In the suspension of a small indoor robot, coil springs stand round upright steel rods, 12 mm in diameter. We need a seat that centres a spring's end on its rod, so that the coils never rub on the hardened surface. The spring is 25 mm across outside, of 2.5 mm wire, and presses with 58 N at rest and 96 N at full stroke.

The seat lies on a flat metal face, and 3 mm of height is allowed between that face and the spring. At the spring's lower end the rod passes through a 21 mm bore in that face, chamfered to 21.8 mm at its mouth, with a ball bushing flush in it. The same piece serves both ends of the spring. That makes 16,000 a year.

It's a small ring needed in large numbers, next to a ground rod that it mustn't scratch. Moulded acetal suits that: it slides on steel and needs no finishing.

The flange is 27 mm across and 3 mm thick, so the whole coil stands on it. At 96 N the pressure is only about 0.2 MPa where the whole ring bears. Over the bushing's bore only the outer 2.6 mm of the ring is sure to bear, and the pressure there is about 0.5 MPa, still little for acetal. The spring is 20 mm across inside; the spigot starts at 19.4 mm and tapers to 17.4 at its tip, 8 mm up. The spring finds it easily and is centred at the root.

The bore is 12.5 mm, a loose fit on the rod, but only for the lowest 2 mm. Above that it opens to 13.3 mm and more, so only a short land can touch the rod, and the core pin draws out freely.

The part in CadQuery (millimetres):

```python
"""Spring seat. A ring on the guide rod with a tapered spigot, which centres one end of a wheel spring."""

import cadquery as cq

ROD_D = 12
SEAT_T, SEAT_H = 3, 8
SPRING_D = 25
SPRING_WIRE = 2.5

bore, rim, spigot = ROD_D / 2 + 0.25, SPRING_D / 2 + 1, SPRING_D / 2 - SPRING_WIRE - 0.3
wall = (spigot, SEAT_T), (spigot - 1, SEAT_H), (bore + 0.5, SEAT_H), (bore + 0.4, SEAT_T)
seat = (
    cq.Workplane("XZ")
    .polyline([(bore, 0), (rim, 0), (rim, SEAT_T), *wall, (bore, SEAT_T - 1)])
    .close()
    .revolve(360, (0, 0, 0), (0, 1, 0))
)

result = seat
```
